- Upper half of a robot arm's base: it carries the turning arm and the front panel.
- Datum: turning axis x = y = 0, table z = 0, front -y.
- Bearing 35 x 47 x 10, outer ring at z 84.5 to 94.5. It must hold 3 N m of tipping without play.
- Servo cradle, fitted from below: its 46.6 mm rim meets the ring at z 84.5, and its lugs end at z 77.45. Four 2.5 mm screws at radius 28.5, on the diagonals, draw them up by 0.15 to clamp the ring. The servo, 24.7 wide with its face at z 81, reaches y 35; it twists with 2.94 N m.
- Turning yoke above: its boss, radius 19.3, comes down to the bearing's inner ring at z 94.5. Round that, free room to z 96.5 within radius 26, z 94 to radius 38.7, z 91 to radius 41. A lead comes up through the deck, its 9.5 x 5.2 mm connector first, and lies there in a rolling loop, radius 27 to 36.
- The yoke's stop lug (15° wide, radius 39 to 43.8) points to -y at zero; stop it just past ±160°.
- Tub below: seam z 31.3, screws at (±39.5, -10), (±15, 37.9). A tongue 1.5 mm high locates the housing at the front corners, with its outside at x ±30.7 and y -55.9. The tub's notch for the Ethernet socket (16 wide at x 17.75, top z 29) is open up to the seam; close it above the socket.
- Panel: jack 13.6 x 11.2 at x -16, z 57; 40-pin header at x 0, z 42.5; switch 15.4 x 9.8 on the right, y -44, z 57.
- 3,000 yearly.

The bearing seat decides how this PC-ABS moulding is made. Draft would open a 10 mm deep bore by 0.24 mm, and the arm would rock. So the seat is bored after moulding to 46.91 mm, which grips the ring by 0.09. The ring goes up from inside against a 1.5 mm lip, and the cradle clamps it there. Ribs under the deck carry the collar's load out to the 2 mm walls, and a notched rib holds the servo's tail against its twist.

On the deck, the collar and a 6.8 mm high fence form a trough almost 12 mm wide, which keeps the lead's loop in place. Behind the fence stands a stop lug, also 15° wide, so the two lugs meet at ±165°. It is 5.5 mm high and passes under the yoke with 1 mm to spare.

Slides form the panel openings and the rear vents. The screw bosses are cored from the deck, where the yoke hides the holes.

CAD program (CadQuery, mm):

```python
"""Base housing."""

import math
import cadquery as cq

RANGE = {"J1": (-160, 160), "J2": (-85, 90), "J3": (-180, 65), "J4": (-160, 160), "J5": (-115, 115), "J6": (-175, 175)}
OVERRUN = 5  # lugs stop the turning axis, J1, so far past its range, before a hand can wind its lead taut
WALL, RIB = 2, 1.3
CORNER = WALL / 2
SLOPE, PIN_SLOPE = 0.012, 0.01  # draft of walls (0.7 degrees) and of holes
LIP_HIGH = 1.5
PLAY = 0.1
LEAD_IN = 0.4
LARGE_WIDE = 24.7
TURN_OUTSIDE = 47
TURN_WIDTH = 10
GRIP = 0.09
RING_SHOULDER = 1.3
PLUG_SLOT, BUNDLE = (11, 6.2), 2.8  # lets a plug or coupler through a wall; a notch that grips three wires
PITCH, BOARD = 2.54, 1.6
DRUM_R, BLOCK_HALF, FRONT_Y, BASE_TOP, SEAM_Z = 45.2, 32.2, -57.4, 84.5, 31.3
DRUM_ROUND, BLOCK_ROUND = 3, 7
BASE_SCREWS = [(-39.5, -10), (39.5, -10), (-15, 37.9), (15, 37.9)]
BASE_BOSS_CORE = SEAM_Z + 14
PI_TOP = 15.4
LAN_X = 17.75
LAN_WIDE = 16
LAN_HIGH = 13.6
VENTS, VENT_WIDE, VENT_Z = [4.5 * k for k in range(-2, 3)], 2, (42, 58)  # in the back
STANDOFF = 23
HAT_Z = PI_TOP + STANDOFF
HAT_TOP = HAT_Z + BOARD
HEADER_LONG = 20 * PITCH + 0.4
JACK_X = -16
JACK_Z = 57
JACK_BODY = (13.6, 11.2)
SWITCH_Y = -44
SWITCH_BODY = (15.4, 9.8)
TURN_SERVO_Z, TURN_BEARING_Z, TURN_SEAT = BASE_TOP - 3.5, BASE_TOP, TURN_OUTSIDE - GRIP  # the seat is bored after moulding
TURN_TOP, TURN_LIP, TURN_COLLAR, COLLAR_FOOT = TURN_BEARING_Z + TURN_WIDTH, 1.5, TURN_OUTSIDE + 2 * WALL, BASE_TOP - 6.9
CRADLE_SCREW_R = 28.5
DECK_RIBS, DECK_SERVO_RIB = (0, 45, 135, 180, 225, 270, 315), 30
DECK_SLOT_ANGLE, DECK_LEAD_ANGLE, DECK_LEAD_R = 195, 211, 27.6  # where the lead passes the deck
FENCE_R, FENCE_THICK, FENCE_HIGH = 37.3, 1.1, 6.8  # with the collar, it makes a trough for the lead's loop
TURN_STOP_R, TURN_STOP_HIGH, TURN_STOP_WIDE = 40.5, 5.5, 180 - RANGE["J1"][1] - OVERRUN  # the lug behind the fence; the yoke's is as wide
CENTRE = [(0, 0)]


def belt(circles, z, on="XY"):
    """The outline that a belt takes round circles (x, y, r), listed anticlockwise."""
    pairs = list(zip(circles, circles[1:] + circles[:1]))
    turns = [math.atan2(b[1] - a[1], b[0] - a[0]) - math.acos((a[2] - b[2]) / math.dist(a[:2], b[:2])) for a, b in pairs]
    rim = lambda c, t: (c[0] + c[2] * math.cos(t), c[1] + c[2] * math.sin(t))
    outline = cq.Workplane(on).workplane(offset=z).moveTo(*rim(circles[0], turns[-1]))
    for k, (c, t0, t1) in enumerate(zip(circles, turns[-1:] + turns, turns)):
        if k:
            outline = outline.lineTo(*rim(c, t0))
        outline = outline.threePointArc(rim(c, t0 + (t1 - t0) % math.tau / 2), rim(c, t1))
    return outline.close().val()


def inset(circles, by):
    return [(x, y, r - by) for x, y, r in circles]


def oblong(x0, x1, y0, y1, r=0.5):
    return [(x0 + r, y0 + r, r), (x1 - r, y0 + r, r), (x1 - r, y1 - r, r), (x0 + r, y1 - r, r)]


def slot(x, y, long, wide, r=0.5):
    return oblong(x - long / 2, x + long / 2, y - wide / 2, y + wide / 2, r)


def ring(diameter, count=4, start=45):
    return [(diameter / 2 * math.cos(a), diameter / 2 * math.sin(a)) for a in (math.radians(start + 360 * k / count) for k in range(count))]


def moved(angle, circles):
    c, s = math.cos(math.radians(angle)), math.sin(math.radians(angle))
    return [(c * x - s * y, s * x + c * y, r) for x, y, r in circles]


def stack(*levels, on="XY"):
    """Straight flanks from outline to outline; a level is (height, circles)."""
    return cq.Workplane(obj=cq.Solid.makeLoft([belt(circles, z, on) for z, circles in levels], True))


def prism(circles, tip, root, on="XY", slope=SLOPE):
    """A drafted rib, boss or pocket that has this outline at its tip (a pocket's floor) and widens toward its root."""
    return stack((tip, circles), (root, inset(circles, -slope * abs(root - tip))), on=on)


def cones(points, z0, d0, z1, d1):
    (z0, d0), (z1, d1) = sorted([(z0, d0), (z1, d1)])
    feet = [cq.Vector(x, y, z0) for x, y in points]
    if d0 == d1:
        solids = [cq.Solid.makeCylinder(d0 / 2, z1 - z0, foot) for foot in feet]
    else:
        solids = [cq.Solid.makeCone(d0 / 2, d1 / 2, z1 - z0, foot) for foot in feet]
    return cq.Workplane().newObject(solids)


def bosses(points, d, tip, root):
    return cones(points, tip, d, root, d + 2 * SLOPE * abs(root - tip))


def holes(part, points, d, mouth, end, lead_in=0, slope=0):
    """Holes of this size at their mouth."""
    part = part.cut(cones(points, mouth, d, end, d - 2 * slope * abs(end - mouth)))
    if lead_in:
        part = part.cut(cones(points, mouth, d + 2 * lead_in, mouth + math.copysign(1.2 * lead_in, end - mouth), d - 0.4 * lead_in))
    return part


def cored(part, points, d, mouth, end):
    """Drafted holes of this size at their narrow end."""
    return holes(part, points, d + 2 * PIN_SLOPE * abs(end - mouth), mouth, end, slope=PIN_SLOPE)


def pilots(part, points, mouth, end, d):
    """Drafted holes in which screws form their thread."""
    return holes(part, points, 1.05 * d, mouth, end, 0.25, PIN_SLOPE)


def block(x0, x1, y0, y1, z0, z1):
    return cq.Workplane("XY", origin=(x0, y0, z0)).box(x1 - x0, y1 - y0, z1 - z0, centered=False)


def stop_lug(angle, wide, inner, outer, root, tip):
    """A drafted piece of a ring, so many degrees wide and with these radii at its root."""
    corners = [(inner - 2, -1), (outer + 2, -1), (outer + 2, 1), (inner - 2, 1)]
    wedge = [moved(angle + side * wide / 2, [(r, -side * 0.5, 0.5)])[0] for r, side in corners]
    rim = cones(CENTRE, root, 2 * outer, tip, 2 * (outer - SLOPE * abs(tip - root))).cut(bosses(CENTRE, 2 * inner, root, tip))
    return prism(wedge, tip, root).intersect(rim)


def socket_block(by):
    return oblong(by - BLOCK_HALF, BLOCK_HALF - by, FRONT_Y + by, 0, 1.2)


def base_skin(by):
    """The outer form of tub and housing, or what lies a distance inside it."""
    top = BASE_TOP - by
    round_part = (
        cones(CENTRE, 0, 2 * (DRUM_R - by), top, 2 * (DRUM_R - by - SLOPE * top))
        .faces(">Z").edges().fillet(DRUM_ROUND - by)
    )
    square_part = (
        cq.Workplane("XY")
        .center(0, (FRONT_Y + by) / 2)
        .rect(2 * (BLOCK_HALF - by), -FRONT_Y - by)
        .extrude(top, taper=math.degrees(math.atan(SLOPE)))
        .faces(">Z").edges("|Y").fillet(BLOCK_ROUND - by)
        .faces("<Y").edges("not <Z").fillet(CORNER if by else 0.8)
    )
    form = round_part.union(square_part)
    if by:
        return form
    below_crown = block(-60, 60, -70, 60, -1, top - 0.2)  # the creases fade out in the crown, where all faces turn level
    crown = form.cut(below_crown)
    creases = cq.selectors.BoxSelector((-35, -35, 30), (35, -28, 50))
    body = form.intersect(below_crown).edges(creases).fillet(CORNER)  # a sharp crease between drum and block would be a notch
    return body.union(crown)


def front_windows():
    """For the jack and the header, cut along y."""
    header = slot(0, HAT_TOP + PITCH, HEADER_LONG + 0.7, 2 * PITCH + 0.7, 0.2)
    return [prism(w, -FRONT_Y - 3.5, 70, "XZ", PIN_SLOPE) for w in (inset(slot(JACK_X, JACK_Z, *JACK_BODY, 0.3), -PLAY), header)]


def switch_window():
    return [prism(inset(slot(SWITCH_Y, JACK_Z, *SWITCH_BODY, 0.3), -PLAY), BLOCK_HALF - 3.5, 60, "YZ", PIN_SLOPE)]


def vent_windows():
    return [prism(slot(x, sum(VENT_Z) / 2, VENT_WIDE, VENT_Z[1] - VENT_Z[0], 0.9), 4.5 - DRUM_R, -60, "XZ", PIN_SLOPE) for x in VENTS]


def make_base_housing():
    within = base_skin(1)  # ribs and posts end inside the wall
    part = base_skin(0).cut(base_skin(WALL))
    lan_tab = part.intersect(prism(slot(LAN_X, FRONT_Y, LAN_WIDE + 0.3, 12), PI_TOP + LAN_HIGH + 0.3, SEAM_Z + 0.5))
    part = part.cut(block(-60, 60, -70, 60, -1, SEAM_Z))
    rebate = stack((SEAM_Z - 1, socket_block(1.25)), (SEAM_Z + LIP_HIGH + 0.2, socket_block(1.3)))
    part = part.cut(rebate.cut(block(-27.4, 27.4, -70, 0, 0, 99)).cut(block(-40, 40, -34, 9, 0, 99)))
    part = part.union(lan_tab)

    # the J1 bearing goes up into a ribbed collar against a lip, and the servo's cradle is screwed on under it
    for tip, deck in ((TURN_TOP + TURN_LIP, BASE_TOP), (COLLAR_FOOT, BASE_TOP - WALL)):
        part = part.union(bosses(CENTRE, TURN_COLLAR, tip, BASE_TOP - 1))
        part = part.edges(cq.selectors.NearestToPointSelector((0, 0, deck))).fillet(CORNER)
    for angle in DECK_RIBS:
        rib = prism(moved(angle, oblong(TURN_OUTSIDE / 2, 60, -RIB / 2, RIB / 2, 0.3)), COLLAR_FOOT + 0.2, BASE_TOP)
        part = part.union(rib.intersect(within))
    part = part.union(prism(slot(0, DECK_SERVO_RIB, 90, RIB, 0.3), TURN_SERVO_Z - 8, BASE_TOP).intersect(within))
    part = part.union(bosses(ring(2 * CRADLE_SCREW_R), 5.4, COLLAR_FOOT, BASE_TOP - 1))
    for angle in range(45, 360, 90):
        part = part.union(prism(moved(angle, oblong(TURN_OUTSIDE / 2, CRADLE_SCREW_R, -2, 2)), COLLAR_FOOT, BASE_TOP - 1))
    part = pilots(part, ring(2 * CRADLE_SCREW_R), COLLAR_FOOT, BASE_TOP - 1.1, d=2)
    part = cored(part, CENTRE, TURN_OUTSIDE + 0.8, COLLAR_FOOT, TURN_BEARING_Z)
    part = holes(part, CENTRE, TURN_SEAT, TURN_BEARING_Z, TURN_TOP, lead_in=LEAD_IN)
    part = holes(part, CENTRE, TURN_OUTSIDE - 2 * RING_SHOULDER, TURN_TOP + TURN_LIP, TURN_TOP)

    # the servo's tail passes the collar, and a notched rib takes its torque
    part = part.cut(prism(slot(0, 22, LARGE_WIDE + 1, 12), BASE_TOP - WALL, COLLAR_FOOT - 1))
    part = part.cut(prism(slot(0, DECK_SERVO_RIB, LARGE_WIDE - GRIP, 4), BASE_TOP - WALL, TURN_SERVO_Z - 9, slope=PIN_SLOPE))

    # the lead's plug passes a slot in the deck, a notch grips the lead, and a fence keeps its loop in
    notch = [(*ring(2 * DECK_LEAD_R, 1, angle)[0], BUNDLE / 2) for angle in (DECK_SLOT_ANGLE, DECK_LEAD_ANGLE)]
    for way_through in (moved(DECK_SLOT_ANGLE, slot((TURN_COLLAR / 2 + FENCE_R) / 2, 0, *PLUG_SLOT, 1.5)), notch):
        part = part.cut(prism(way_through, BASE_TOP - 3, BASE_TOP + 1))
    fence = bosses(CENTRE, 2 * (FENCE_R + FENCE_THICK), BASE_TOP + FENCE_HIGH, BASE_TOP - 0.5)
    part = part.union(fence.cut(bosses(CENTRE, 2 * FENCE_R, BASE_TOP - 1, BASE_TOP + FENCE_HIGH)))

    # a lug behind the fence stops J1
    part = part.union(stop_lug(90, TURN_STOP_WIDE, FENCE_R + FENCE_THICK / 2, TURN_STOP_R, BASE_TOP, BASE_TOP + TURN_STOP_HIGH))

    # screw bosses, cored from the deck, where the yoke hides them; their flanks run square into the wall
    for x, y in BASE_SCREWS:
        post = prism([(x, y, 2.8), (1.1 * x, 1.1 * y, 2.8)], SEAM_Z, BASE_TOP)
        part = part.union(post.intersect(within))
    part = part.cut(bosses(BASE_SCREWS, 3.2, BASE_BOSS_CORE, BASE_TOP + 1))
    part = pilots(part, BASE_SCREWS, SEAM_Z, BASE_BOSS_CORE + 1, d=2)
    for window in [*front_windows(), *switch_window(), *vent_windows()]:
        part = part.cut(window)
    return part


result = make_base_housing()
```
